This is the watertight shell of a 4.7 kg radio-controlled salvage boat for ponds; 60 are needed a year. Sizes in mm: y forward from the transom, z up from the keel line, x from the centre plane.

- Decks 3 thick, with tops at z 100 up to y 438 and z 123 beyond, lie on 5 thick plywood strips that follow the sides.
- A 3 thick frame at y 438 to 441 hangs at the aft strip's level.
- Openings in the bottom: a round-ended skeg, 118 x 14, y 104 to 222; rudder tube of 8, y 42; pipe of 4, 11 to port, y 60; drain of 10, 45 to port, y 14.
- Opening to starboard: water outlet of 5, y 395, z 76.
- A 42 propeller turns at y 80, z 22.5.
- Draught at most 75.
- Room: 870 long, 320 wide.
- Fresh water, sun and knocks against banks.

Sixty shells a year justify one forming tool, so the hull is vacuum formed from 5 mm ABS, then routed and painted. It is 785 long and 200 wide. Its sides lean 1° to leave the tool.

The wall thins as it stretches, to a mean of about 2.5. A routed rebate, 8 deep, takes the deck and its strip together and leaves a lip of 1.6 outside them. The ledge under the strip is only about 0.9 wide at the mean wall, so the bonded strip has to carry the deck. The aft rebate runs on to y 441 for the frame's ears.

Amidships the bottom is broad and nearly flat, which gives volume at small draught. Towards the stern it rises to z 47 over the propeller, more than 3 clear of the blade tips. The bow flares above a V.

Openings for bonded parts are 0.4 larger than the part, and the drain's is 0.6 larger, which leaves room for epoxy.

The model, in FreeCAD:

```python
"""Hull."""

import math
import FreeCAD as App
import Part
from FreeCAD import Vector

LENGTH, HALF_BEAM = 785, 100
DECK = 100  # main deck above the keel
STEP, STEP_Y = 23, 438  # the foredeck stands higher, from here on
FOREDECK = DECK + STEP
BOW_Y, BOW_R, NOSE_R, QUARTER_R = 575, 350, 8, 15
HULL_WALL, DECK_T = 2.5, 3  # formed from 5 mm sheet, the wall runs from about 3.2 at the rim to 1.5 in the bilges; it is drawn at its mean
BOND = 0.2
RIM_R, RIM_PILOT, RIM_RUN_OUT = 2, 0.5, 3
RIM_LIP = 1.6
RIM_CUTTER = 8
INWALE_T = 5
LEVELS = (DECK, FOREDECK)
LEDGES = [level - DECK_T - INWALE_T for level in LEVELS]
HULL_DRAFT = 1  # the sides lean so that the hull leaves its tool
LINES = [(-10, 55, 62, 2), (80, 47, 57, 2.5), (170, 24, 42, 4), (255, 3, 35, 5.3), (320, 0, 34, 5.6), (450, 0, 37, 5.8),
         (520, 1, 58, 5.2), (580, 5, 88, 3.9), (640, 15, 102, 2.6), (700, 37, 103, 1.8), (745, 62, 103, 1.5), (795, 94, 103, 1.4)]
STEM_R = 6
DRAIN = (-45, 14)
DRAIN_HOLE = 10.6
PLY = 3
GATE_Z = 66
SKEG_Y0 = 104
SKEG_Y1 = 222
SKEG_W = 14
PIPE_D = 4
SCOOP = (-11, 60)
OUTLET_Y = 395
OUTLET_Z = 76
OUTLET_D = 5
RUDDER_Y = 42
RUDDER_TUBE_D = 8
UP = Vector(0, 0, 1)
PORT = Vector(-1, 0, 0)
SIDES = (-1, 1)


def tan(degrees):
    return math.tan(math.radians(degrees))


def block(xs, ys, zs):
    return Part.makeBox(abs(xs[1] - xs[0]), abs(ys[1] - ys[0]), abs(zs[1] - zs[0]), Vector(min(xs), min(ys), min(zs)))


def wire(runs):
    """A wire of lines (two points) and arcs (three points)."""
    return Part.Wire([(Part.Arc(*run) if len(run) == 3 else Part.LineSegment(*run)).toShape() for run in runs])


def lines_at(y):
    """Keel height, chine height and fullness at y, faired through LINES without overshoot."""
    def rate(i, column):
        i = min(max(i, 0), len(LINES) - 2)
        return (LINES[i + 1][column] - LINES[i][column]) / (LINES[i + 1][0] - LINES[i][0])

    k = max(i for i in range(len(LINES) - 1) if LINES[i][0] <= y or i == 0)
    h = LINES[k + 1][0] - LINES[k][0]
    t, values = (y - LINES[k][0]) / h, []
    for c in (1, 2, 3):
        p, q = (2 * a * b / (a + b) if a * b > 0 else 0 for a, b in ((rate(k - 1, c), rate(k, c)), (rate(k, c), rate(k + 1, c))))
        values.append((1 + 2 * t) * (1 - t) ** 2 * LINES[k][c] + t * (1 - t) ** 2 * h * p + t * t * (3 - 2 * t) * LINES[k + 1][c] + t * t * (t - 1) * h * q)
    return values


def half_breadth(y):
    return HALF_BEAM - BOW_R + math.sqrt(BOW_R ** 2 - max(y - BOW_Y, 0) ** 2)


def lean(z):
    """How far the side at height z stands inside the foredeck's edge."""
    return (FOREDECK - z) * tan(HULL_DRAFT)


def bottom(x, y, inset=0):
    """Height of the hull's bottom, or of a face that lies inset inside it."""
    if inset:
        return bottom(x, y) + inset * math.hypot(1, bottom(x + 0.5, y) - bottom(x - 0.5, y), bottom(x, y + 0.5) - bottom(x, y - 0.5))
    keel, chine, full = lines_at(y)

    def rise(out):
        return math.hypot(out, STEM_R) ** full - STEM_R ** full

    return keel + (chine - keel) * rise(x) / rise(half_breadth(y))


def deck_plan(inset, z):
    """The deck's outline at height z, inset inside the foredeck's edge."""
    side, front, bow_r = HALF_BEAM - inset, LENGTH - inset, BOW_R - inset
    quarter_r, nose_r = QUARTER_R - inset, max(NOSE_R - inset, 2)
    bow_x = HALF_BEAM - BOW_R
    turn = math.asin((front - nose_r - BOW_Y) / (bow_r - nose_r))  # where the bow runs into the nose's rounding
    nose_x = bow_x + (bow_r - nose_r) * math.cos(turn)

    def arc(x, y, r, a0, a1):
        return [Vector(x + r * math.cos(a), y + r * math.sin(a), z) for a in (a0, (a0 + a1) / 2, a1)]

    quarter = arc(side - quarter_r, inset + quarter_r, quarter_r, -math.pi / 2, 0)
    bow = arc(bow_x, BOW_Y, bow_r, 0, turn)
    nose = arc(nose_x, front - nose_r, nose_r, turn, math.pi / 2)
    starboard = [quarter, [quarter[-1], bow[0]], bow, nose]
    port = [[Vector(-p.x, p.y, p.z) for p in reversed(run)] for run in reversed(starboard)]
    return wire(starboard + [[nose[-1], port[0][0]]] + port + [[port[-1][-1], quarter[0]]])


def hull_body(inset, top):
    """The solid hull up to top: slightly leaning sides on a faired bottom."""
    stations, ribs = 53, 16
    net = []
    for k in range(stations + 1):
        y = -5 + k * (LENGTH + 10) / stations
        out = half_breadth(y) + 3
        net.append([Vector(out * i / ribs, y, bottom(out * i / ribs, y, inset)) for i in range(-ribs, ribs + 1)])
    skin = Part.BSplineSurface()
    skin.approximate(net, 3, 3, 2, 0.02, ParamType="ChordLength")
    plans = [deck_plan(inset + lean(z), z) for z in (-5, top)]
    body = Part.makeLoft(plans, True, True)
    return body.common(skin.toShape().extrude(UP * (2 * FOREDECK)))


def rim_run_out():
    reach, r = RIM_R + RIM_PILOT, RIM_R + 0.02
    width, height = reach - 0.3, RIM_R + 1
    start = Vector(reach - r, 0, 0)
    middle = Vector(reach - r * math.cos(math.pi / 4), 0, r * math.sin(math.pi / 4))
    end = Vector(width, 0, math.sqrt(r ** 2 - (reach - width) ** 2))
    corner, top = Vector(width, 0, height), Vector(0, 0, height)
    profile = wire([[Vector(0, 0, 0), start], [start, middle, end], [end, corner], [corner, top], [top, Vector(0, 0, 0)]])
    return Part.Face(profile).revolve(Vector(0, 0, 0), UP, 360)


def rebate(fore):
    """How far the rebate's wall stands inside the foredeck's edge."""
    return RIM_LIP + lean(LEDGES[fore])


def aft_rebate():
    inset, end = rebate(False), STEP_Y + PLY + RIM_CUTTER / 2
    side = HALF_BEAM - inset
    cutter = block((-side, side), (inset, end), (LEDGES[0], LEDGES[0] + FOREDECK))
    for y, r in ((inset, QUARTER_R - inset), (end, RIM_CUTTER / 2)):
        cutter = cutter.makeFillet(r, [e for e in cutter.Edges if e.BoundBox.ZLength > 1 and abs(e.CenterOfMass.y - y) < 0.01])
    return cutter


def skeg_slot():
    r = SKEG_W / 2 + BOND
    y0, y1 = SKEG_Y0 - BOND + r, SKEG_Y1 + BOND - r
    a, b, c, d = Vector(-r, y0, 0), Vector(r, y0, 0), Vector(r, y1, 0), Vector(-r, y1, 0)
    profile = wire([[a, Vector(0, y0 - r, 0), b], [b, c], [c, Vector(0, y1 + r, 0), d], [d, a]])
    return Part.Face(profile).extrude(UP * GATE_Z)


def on_rim(edge):
    first, last = edge.FirstParameter, edge.LastParameter
    points = [edge.valueAt(first + t * (last - first)) for t in (0, 0.5, 1)]
    return any(all(abs(p.z - z) < 0.01 and outline.distToShape(Part.Vertex(p))[0] < 0.05 for p in points) for z, outline in rims)


rims = [(z, deck_plan(lean(z), z)) for z in (DECK, FOREDECK)]
hull = hull_body(0, FOREDECK)
hull = hull.cut(hull_body(HULL_WALL, FOREDECK + 5))
hull = hull.cut(block((-LENGTH, LENGTH), (-1, STEP_Y - RIM_RUN_OUT), (DECK, FOREDECK + 1)))
hull = hull.makeFillet(RIM_R, [e for e in hull.Edges if on_rim(e)])
hull = hull.cut(block((-LENGTH, LENGTH), (STEP_Y - RIM_RUN_OUT, STEP_Y), (DECK, FOREDECK + 1)))
for side in SIDES:
    at = Vector(side * (HALF_BEAM - lean(DECK - RIM_R) + RIM_PILOT), STEP_Y - RIM_RUN_OUT, DECK - RIM_R)
    hull = hull.cut(rim_run_out().translated(at))  # the rounding ends before the step
hull = hull.cut(aft_rebate())  # the aft rebate runs on behind the step, for the step frame's ears
hull = hull.cut(Part.Face(deck_plan(rebate(True), LEDGES[1])).extrude(UP * FOREDECK))

# for the skeg, the rudder tube, the scoop and the drain
hull = hull.cut(Part.makeCylinder(DRAIN_HOLE / 2, GATE_Z, Vector(*DRAIN, 0)))
hull = hull.cut(Part.makeCylinder(PIPE_D / 2 + BOND, GATE_Z, Vector(*SCOOP, 0)))
hull = hull.cut(skeg_slot())
hull = hull.cut(Part.makeCylinder(RUDDER_TUBE_D / 2 + BOND, GATE_Z, Vector(0, RUDDER_Y, 0)))
hull = hull.cut(Part.makeCylinder(OUTLET_D / 2 + BOND, 2 * HULL_WALL, Vector(HALF_BEAM, OUTLET_Y, OUTLET_Z), PORT))  # for the cooling water's outlet

result = hull
Part.show(result)
```
